One rib of a film-covered wing, square to its box spar. Coordinates are mm aft/up from the spar's axis.

- Outer shape, as corners with radii: −87/−23 R18, −108/−6 R11, −84/16 R60, −57/28 R95, −27/35 R160, 7/36 R160, 42/33 R210, 84/26 R220, 129/16 R200, 181/1 R270; then straight to 300/−38. The underside is straight from the first corner to 300/−62.
- A 0.8 mm nose sheet lies flush ahead of −70.
- Spar: 93.2 wide, 44.3 deep. The rib slides along it from the tip.
- Rear spar: 2 mm sheet, rear face at 300, slotted between −47 and −53 up.
- Flush strips, 12 wide and 0.6 thick, run above and below ahead of that face.
- Three 3 mm cables pass 17 behind the spar.
- Load: 7 N of lift.
- Four a year, as light as possible.

Seven newtons is little, so handling and the pull of the shrunk film set the sizes. I take 2 mm cedar, cut by laser, since the outline, the openings and the steps then come in one pass.

The spar's window has 0.12 mm of play all round, enough to thread the rib along the box and still glue it. Ahead of the spar a 20 mm hole lightens the nose. Behind it a rounded window, 22 mm long, lets the cables through with their slack. From there aft, triangular holes leave 5 mm struts and rims of about 6 mm below and 7 to 9 mm above, which keep the rib stiff in its own plane where a row of round holes would leave more wood.

The nose is stepped in by the sheet's thickness and a glue line, so the film runs on smoothly. Shallow notches at the rear take the two flush strips. A 6 mm tab enters the rear spar's slot and sets its height while the glue dries.

CAD program (FreeCAD, mm):

```python
"""Rib 2. x runs aft from the spar's axis, and y runs up from a level 205.5 mm below that axis."""

import math
import FreeCAD as App
import Part
from FreeCAD import Vector

HALF_SPAN, ROOT_X, JOINT_X = 1500, 255, 860  # tip, end of the centre section, joint of the two panels
ROOT_CHORD, TIP_CHORD = 556, 385
SWEEP = 21
APEX_Z = 200
SECTION = [(ROOT_CHORD, -69, TIP_CHORD, 0), (17, -19, 11, 18), (-8, -1, -6, 11), (19, 23, 17, 60), (45, 34, 51, 95), (76, 40, 87, 160), (115, 41.5, 116, 160),
           (160, 37.5, 138, 210), (215, 29, 155, 220), (275, 16.5, 170, 200), (344, -2, 184, 270), (ROOT_CHORD, -68, TIP_CHORD, 0)]
WASHOUT = 6
CREASE = [(330, 672), (HALF_SPAN, 621)]
GLUE = 0.05
PLAY = 0.12
NOSE_T = 0.8
NOSE_LAP_TOP, NOSE_LAP_BOTTOM = 5, 12  # the film laps the leading-edge sheet
THIN_T, RIM, STRUT = 2, 6, 5
INNER_RIBS = [388 + 94 * k for k in range(6)]  # along the spar, square to it
TAIL_T = 2.3
CAP_W = 12
RIB_TAB = 7, 13  # a rib's tab in the rear spar, below the hinge line
SPAR_SWEEP, SPAR_Y, SPAR_Z = 20, 117, 205.5
SPAR_WIDTH, SPAR_DEPTH = (98, 68), (47, 30)  # at the root joint and at the tip
ELEVON_CHORD = 85
STUB_X = 325
SKIN_T = 0.6
KNUCKLE = 3
X, Y, Z = Vector(1, 0, 0), Vector(0, 1, 0), Vector(0, 0, 1)


class Plane:
    """A point and a unit normal; as a bound, it keeps what lies behind it."""

    def __init__(self, origin, z_dir):
        self.origin = Vector(origin)
        self.z_dir = Vector(z_dir).normalize()

    def offset(self, d):
        return Plane(self.origin + self.z_dir * d, self.z_dir)

    def __neg__(self):
        return Plane(self.origin, self.z_dir * -1)


def station(x):
    return Plane(Vector(x, 0, 0), X)


def frame_at(y):
    return Plane(Vector(0, y, 0), Y * -1)


def upright(a, b):
    """Upright plane through two points of the plan, a inboard of b; it faces aft."""
    return Plane(Vector(a[0], a[1], 0), Vector(a[1] - b[1], b[0] - a[0], 0))


def meet(*planes):
    a, b, c = [p.z_dir for p in planes]
    d = [p.z_dir.dot(p.origin) for p in planes]
    return (b.cross(c) * d[0] + c.cross(a) * d[1] + a.cross(b) * d[2]) / a.dot(b.cross(c))


def above(plane, x, y):
    return meet(plane, station(x), frame_at(y))


def local(on, point):
    """Aft and up on a plane square to the spar."""
    way = point - on.origin
    return way.dot(AFT), way.dot(Z)


def tip_height(k, nose=2):
    if k == nose:
        return SECTION[k][1]
    near = k + (1 if k < nose else -1)
    (y0, z0, tip0, _), (y1, z1, tip1, _) = SECTION[near], SECTION[k]
    return tip_height(near) + (tip1 - tip0) * (z1 - z0) / (y1 - y0)


CORNERS, RADII = [Vector(0, y, APEX_Z + z) for y, z, _, _ in SECTION], [row[3] for row in SECTION]
RULES = []
for k, row in enumerate(SECTION):
    tip = Vector(HALF_SPAN, HALF_SPAN * math.tan(math.radians(SWEEP)) + row[2], APEX_Z + tip_height(k))
    RULES.append((tip - CORNERS[k]).normalize())
FACETS = [Plane(a, rule.cross(b - a)) for a, b, rule in zip(CORNERS, CORNERS[1:], RULES)]
BOTTOM, TOP = FACETS[0], FACETS[-1]
crease = [above(BOTTOM, x, y) for x, y in CREASE]
BELLY = Plane(crease[0], App.Rotation(crease[1] - crease[0], WASHOUT).multVec(BOTTOM.z_dir))
CREST = range(4, len(FACETS))  # the corners behind the leading-edge sheet
TRAILING = upright(CORNERS[-1], CORNERS[-1] + RULES[-1])
TAIL = upright(*[meet(TOP, BOTTOM.offset(-TAIL_T), station(x)) for x in (0, STUB_X)])


def turn_of(corner):
    return math.acos(FACETS[corner - 1].z_dir.dot(FACETS[corner].z_dir))


def seam(corner, facet, lap):
    """Plane square to a facet, lap beyond the end of that corner's radius; it faces away from the corner."""
    way = FACETS[facet].z_dir.cross(RULES[corner]) * (1 if facet == corner else -1)
    way.normalize()
    return Plane(CORNERS[corner] + way * (RADII[corner] * math.tan(turn_of(corner) / 2) + lap), way)


NOSE_TOP, NOSE_BOTTOM = seam(3, 3, NOSE_LAP_TOP), seam(1, 0, NOSE_LAP_BOTTOM)
ALONG = Vector(math.cos(math.radians(SPAR_SWEEP)), math.sin(math.radians(SPAR_SWEEP)), 0)
AFT = Z.cross(ALONG)


def on_spar(a, up=0):
    return Vector(0, SPAR_Y, SPAR_Z) + ALONG * a + Z * up


def square(a):
    """Upright plane square to the spar."""
    return Plane(on_spar(a, up=-SPAR_Z), ALONG)


def spar():
    """Outer faces of the box: front, rear, top, bottom. It tapers in the panels."""
    a0, a1, faces = ROOT_X / ALONG.x, HALF_SPAN / ALONG.x, []
    for way, (root, tip) in ((AFT * -1, SPAR_WIDTH), (AFT, SPAR_WIDTH), (Z, SPAR_DEPTH), (Z * -1, SPAR_DEPTH)):
        taper = (root - tip) / 2 / (a1 - a0)
        faces.append(Plane(on_spar(a0) + way * (root / 2), way + ALONG * taper))
    return faces


# The hinge line lies where an upright plane and a level one meet
HINGE_UPRIGHT = upright(*[(x, meet(TRAILING, station(x), TOP).y - ELEVON_CHORD) for x in (ROOT_X, JOINT_X)])
inboard, outboard = [meet(HINGE_UPRIGHT, TOP.offset(-KNUCKLE / 2), station(x)) for x in (ROOT_X, JOINT_X)]
HINGE = Plane(inboard, (outboard - inboard).cross(HINGE_UPRIGHT.z_dir))


def rear_face(ahead=0):
    """The rear spar's aft face, or a plane ahead of it."""
    return HINGE_UPRIGHT.offset(-KNUCKLE / 2 - ahead)


def inset(bound, on, t):
    """A square-cut edge on a sheet t thick clears a slanted bound at the nearer of its two faces."""
    return bound.offset(-abs(bound.z_dir.dot(on.z_dir)) * t / 2)


def region(on, t, *bounds):
    """Corners of what lies within the bounds, for a sheet t thick on that plane; with -t, of a hole that clears them."""
    points = [(-3000, -3000), (3000, -3000), (3000, 3000), (-3000, 3000)]
    for bound in [inset(b, on, t) for b in bounds]:
        n = bound.z_dir
        out = [n.dot(AFT) * u + n.dot(Z) * v + n.dot(on.origin - bound.origin) for u, v in points]
        kept = []
        for p, q, a, b in zip(points, points[1:] + points[:1], out, out[1:] + out[:1]):
            if a <= 0:
                kept.append(p)
            if a * b < 0:
                kept.append((p[0] + (q[0] - p[0]) * a / (a - b), p[1] + (q[1] - p[1]) * a / (a - b)))
        points = kept
    return points


def corner_of(on, t, a, b):
    return local(on, meet(on, inset(a, on, t), inset(b, on, t)))


def height(on, t, u, *bounds):
    """Height of the lowest of the bounds at u on an upright sheet."""
    plumb = Plane(on.origin + AFT * u, AFT)
    return min(local(on, meet(on, plumb, inset(b, on, t)))[1] for b in bounds)


def shape(corners, radius=0):
    """Face within straight lines; a corner is (u, v) or (u, v, its own radius)."""
    points, ends, edges = [Vector(c[0], c[1], 0) for c in corners], [], []
    for k, (p, c) in enumerate(zip(points, corners)):
        r = c[2] if len(c) > 2 else radius
        if not r:
            ends.append((p,))
            continue
        a = (points[k - 1] - p).normalize()
        b = (points[(k + 1) % len(points)] - p).normalize()
        half = math.acos(max(-1, a.dot(b))) / 2
        middle = (a + b).normalize()
        ends.append((p + a * (r / math.tan(half)), p + middle * (r / math.sin(half) - r), p + b * (r / math.tan(half))))
    for here, there in zip(ends, ends[1:] + ends[:1]):
        if len(here) == 3:
            edges.append(Part.Arc(*here).toShape())
        edges.append(Part.LineSegment(here[-1], there[0]).toShape())
    return Part.Face(Part.Wire(edges))


def window(u0, u1, v0, v1, radius=0):
    return shape([(u0, v0), (u1, v0), (u1, v1), (u0, v1)], radius)


def disc(u, v, d):
    return Part.Face(Part.Wire(Part.makeCircle(d / 2, Vector(u, v, 0))))


def slab(face, t):
    """A face made t thick about z = 0."""
    return face.translated(Vector(0, 0, -t / 2)).extrude(Vector(0, 0, t))


def plate(t, outline, holes, lug, within):
    """A flat piece, t thick about z = 0: its outline trimmed to within, plus a lug, less holes."""
    piece = slab(outline, t).common(slab(shape(within), t + 2))
    piece = piece.fuse(slab(lug, t)).removeSplitter()
    return piece.cut([slab(hole, t + 2) for hole in holes]).removeSplitter()


def rounding(on, t, corner, out=0):
    """One corner of the wing's section where a rib cuts it, with the radius that it has there."""
    a, b, rule = FACETS[corner - 1].offset(out), FACETS[corner].offset(out), RULES[corner]
    legs = [w - rule * (w.dot(on.z_dir) / rule.dot(on.z_dir)) for w in (a.z_dir.cross(rule), b.z_dir.cross(rule))]
    reach = (RADII[corner] + out) * math.tan(turn_of(corner) / 2) * max(w.Length for w in legs)
    u, v = corner_of(on, t, a, b)
    return u, v, reach / math.tan(legs[0].getAngle(legs[1]) / 2)


def aerofoil(on, t):
    """A rib's whole outline, stepped in at the nose for the leading-edge sheet."""
    sunk, low, high = -NOSE_T - GLUE, NOSE_BOTTOM.offset(0.3), NOSE_TOP.offset(0.3)
    return shape([corner_of(on, t, BOTTOM, TAIL), corner_of(on, t, BOTTOM, -low), corner_of(on, t, BOTTOM.offset(sunk), -low),
                  *[rounding(on, t, k, sunk) for k in (1, 2, 3)],
                  corner_of(on, t, FACETS[3].offset(sunk), -high), corner_of(on, t, FACETS[3], -high),
                  *[rounding(on, t, k) for k in CREST], corner_of(on, t, TOP, TAIL)])


def patch(on, t, *bounds):
    return shape(region(on, t, *bounds))


def under(on, t, u):
    return max(height(on, t, u, face) for face in (BOTTOM, BELLY))


def over(on, t, u):
    return height(on, t, u, *FACETS[2:])


def spar_window(on, t, play=GLUE):
    return region(on, -t, *[face.offset(play) for face in spar()])


def spar_edges(on, t):
    us = [u for u, _ in spar_window(on, t)]
    return min(us), max(us)


def truss(on, t, u0, u1):
    """Triangular lightening holes between u0 and u1, as far aft as the rib is deep enough."""
    rim = RIM - STRUT / 2
    while over(on, t, u1) - under(on, t, u1) < 2 * RIM + 9:
        u1 -= 4
    bays = max(1, round((u1 - u0) / 48))
    us = [u0 + (u1 - u0) * k / bays for k in range(bays + 1)]
    high, low = [(u, over(on, t, u) - rim - 1) for u in us], [(u, under(on, t, u) + rim) for u in us]
    nodes = [low[0], *[(high, low)[k % 2][k] for k in range(bays + 1)], (low, high)[bays % 2][bays]]
    holes = []
    for three in zip(nodes, nodes[1:], nodes[2:]):
        a, b, c = [Vector(u, v, 0) for u, v in three]
        sides = (b - c).Length, (c - a).Length, (a - b).Length
        middle = (a * sides[0] + b * sides[1] + c * sides[2]) / sum(sides)
        inner = (b - a).cross(c - a).Length / sum(sides)
        if inner > STRUT / 2 + 3:
            corners = [middle + (p - middle) * (1 - STRUT / 2 / inner) for p in (a, b, c)]
            holes.append(shape([(p.x, p.y) for p in corners], 2))
    return holes


def nose_hole(on, t, d):
    u = spar_edges(on, t)[0] - RIM - d / 2
    return disc(u, (over(on, t, u) + under(on, t, u)) / 2 - 1, d)


def cap_notches(on, t):
    return [patch(on, -t, -face.offset(-SKIN_T - GLUE), face.offset(10), -rear_face(CAP_W + PLAY), rear_face(-5)) for face in (TOP, BOTTOM, BELLY)]


def tab_band():
    return HINGE.offset(-RIB_TAB[0]), -HINGE.offset(-RIB_TAB[1])


a = INNER_RIBS[1]

on, t = square(a), THIN_T
within = region(on, t, BELLY, rear_face(THIN_T))
rear = spar_edges(on, t)[1]
way = window(rear + STRUT, rear + 27, under(on, t, rear) + RIM, over(on, t, rear + 27) - RIM - 1, 3)  # for the servo leads
holes = [shape(spar_window(on, t, PLAY)), way, nose_hole(on, t, 20), *cap_notches(on, t),
         *truss(on, t, rear + 27 + STRUT / 2, max(u for u, _ in within) - RIM)]
tab = patch(on, t, *tab_band(), rear_face(0.1), -rear_face(2 * THIN_T))

result = plate(t, aerofoil(on, t), holes, tab, within)
Part.show(result)
```
